All connections of a robot's outer arm meet on this part, and they must stay put when the plastic cover is lifted off. Heights count from the robot's foot, x forward from the elbow axis. Inside, the cover is flat at 386, falls at 30° behind x = 12, and from x = −37 runs down 5° off vertical to its rim at 248. A slot, 36.4 mm wide at the rim and 39 mm at the slope, needs closing.

An M25 × 1.5 cable gland sits square on the slope at x = −7; a hand may pull it with 100 N. Two windows in the top, 75 × 22 mm, centred at x = 61, y = ±27, show three air fittings (two M12, one M10), an M16 socket and an M7 button. Brackets below take M4 screws at x = 28.5, y = ±22.5. The frame has two M5 threads behind, at 257, 25 mm apart. A Ø38 encoder reaches up to 381, at x = 107.6. Yearly number: 1,500.

The cover's inside already gives the profile: a flat top, a slope and a steep back. One strip of 4 mm S235, laser-cut and bent twice, follows it. Four millimetres also take the tapped threads for the gland and the cover's screws.

The third length is a leg down to the frame. If it alone took a 100 N pull at the gland, 118 mm above its screws, the 48 mm of metal left beside the two screw holes would see 100 × 118 / 128 = 92 MPa. At 48 mm wide the leg also overlaps the slot by at least 4.5 mm a side. Its foot widens to 60 mm, to make room for two cover screws outside the slot.

The top is 78 mm wide, so every fitting lies within its window and the cover's top screws go in the strip between. An arc of 21 mm radius clears the encoder. A clinched M4 stud in the leg earths the arm.

The part in OpenSCAD (millimetres):

```openscad
// Port plate.

$fn = 96;
eps = 0.1;

PLATE_T = 4;
OUTER_L = 175;
STUD_D = 4;
LIFTING_X = OUTER_L - 67.4;
SEAM = 248;
LUG_SCREWS = [9, 12.5];
COVER_TOP = 391;
COVER_WALL = 2.5;
SLANT = 30;
SLANT_X = 15;
BACK_X = -49;
BACK_LEAN = 5;
PORT_Z = COVER_TOP - 2 * COVER_WALL;
GLAND_ALONG = 27.5;  // down the slant from its ridge
PORT_W = 78;
PORT_END = 99;
PORT_BEND_R = 4;
PORT_NOTCH = 42;  // the notch clears the J3 encoder
SLOPE_IN = 3;
SLOPE_NECK = [10, 40];
// heights over the seam, and across
LEG_W = 48;
LEG_FOOT = 60;
LEG_FLARE = [30, 45];
LEG_LIFT = 1.5;
LEG_HOLE = 6;
LEG_EARTH = [92, -8];
LEG_COVER = [22, 25];
ARM_AIR_6 = [[84, 26], [59, -26]];
ARM_AIR_4 = [[66, 26]];
FITTING_6 = 12;  // thread for each tube
FITTING_4 = 10;
USER_AT = [47, 26];
USER_D = 16;
BUTTON_AT = [91, -32];
BUTTON_D = 7;
COVER_TAPS = [[30, 0], [78, 0]];
COVER_TAP_D = 4;
PORT_HOLES = [[28.5, 22.5], [28.5, -22.5]];
PORT_HOLE_D = 4.5;
GLAND_THREAD = 25;

BACK_ANGLE = 90 - BACK_LEAN;
far = COVER_TOP - SEAM;

function dir(a) = [cos(a), sin(a)];

// A point along a sloping face, or inset under it, in the XZ section.
function on_face(origin, a, along, inset) = origin + along * dir(a) - inset * dir(a + 90);
function on_slant(along, inset) = on_face([SLANT_X, COVER_TOP], SLANT, along, inset);
function on_back(along, inset) = on_face([BACK_X, SEAM], BACK_ANGLE, along, inset);

// Where the line through p at angle a meets the line through q at angle b.
function meet(p, a, q, b) = p + dir(a) * cross(q - p, dir(b)) / cross(dir(a), dir(b));

// The arc that rounds corner p, between the face normals at angles a and b.
function bend(p, r, a, b, steps = 16) =
    let (centre = p - r / cos((b - a) / 2) * dir((a + b) / 2))
    [for (i = [0:steps]) centre + r * dir(a + (b - a) * i / steps)];

// The port plate's outer face, or a face under it: front end, ridge, knee and foot.
function port_section(under, r) =
    let (
        front = [PORT_END, PORT_Z - under],
        slope = on_slant(0, SLOPE_IN + under),
        leg = on_back(0, COVER_WALL + under),
        ridge = meet(slope, SLANT, front, 0),
        knee = meet(slope, SLANT, leg, BACK_ANGLE)
    )
    concat(
        [front],
        bend(ridge, r, 90, 90 + SLANT),
        bend(knee, r, 90 + SLANT, 90 + BACK_ANGLE),
        [on_back(LEG_LIFT, COVER_WALL + under)]
    );

// The cover's flat back, or a plane inside it; its x runs up from the seam.
module back(inset = 0) {
    translate([BACK_X, 0, SEAM])
        rotate([0, -BACK_ANGLE, 0])
            translate([0, 0, -inset])
                children();
}

// The cover's rear face, or a plane under it; its x runs up the slope to the ridge.
module slant(inset = 0) {
    translate([SLANT_X, 0, COVER_TOP])
        rotate([0, -SLANT, 0])
            translate([0, 0, -inset])
                children();
}

// Holes down through the plate from the XY plane.
module drill(places, d) {
    for (p = places)
        translate([p[0], p[1], -PLATE_T - eps])
            cylinder(d = d, h = PLATE_T + 2 * eps);
}

module both_sides(points) {
    for (side = [0, 1])
        mirror([0, side, 0])
            linear_extrude(4 * PLATE_T, center = true)
                polygon(points);
}

outer = port_section(0, PORT_BEND_R + PLATE_T);
inner = port_section(PLATE_T, PORT_BEND_R);
slope_side = [
    [-SLOPE_NECK[0], PORT_W / 2],
    [-SLOPE_NECK[1], LEG_W / 2],
    [-far, LEG_W / 2],
    [-far, PORT_W / 2 + eps],
    [-SLOPE_NECK[0], PORT_W / 2 + eps]
];
leg_side = [
    [0, LEG_FOOT / 2],
    [LEG_FLARE[0], LEG_FOOT / 2],
    [LEG_FLARE[1], LEG_W / 2],
    [far, LEG_W / 2],
    [far, PORT_W / 2 + eps],
    [0, PORT_W / 2 + eps]
];

difference() {
    rotate([90, 0, 0])
        linear_extrude(PORT_W, center = true)
            polygon(concat(outer, [for (i = [len(inner) - 1:-1:0]) inner[i]]));

    slant(SLOPE_IN) {
        both_sides(slope_side);
        drill([[-GLAND_ALONG, 0]], GLAND_THREAD);
    }

    translate([0, 0, PORT_Z]) {
        drill([[LIFTING_X, 0]], PORT_NOTCH);
        drill(COVER_TAPS, COVER_TAP_D);
        drill(PORT_HOLES, PORT_HOLE_D);
        drill([USER_AT], USER_D + 0.3);
        drill([BUTTON_AT], BUTTON_D + 0.2);
        drill(ARM_AIR_6, FITTING_6 + 0.3);
        drill(ARM_AIR_4, FITTING_4 + 0.3);
    }

    back(COVER_WALL) {
        both_sides(leg_side);
        drill([LEG_EARTH], STUD_D);
        for (side = [1, -1]) {
            drill([[LEG_COVER[0], side * LEG_COVER[1]]], COVER_TAP_D);
            drill([[LUG_SCREWS[0], side * LUG_SCREWS[1]]], LEG_HOLE);
        }
    }
}
```
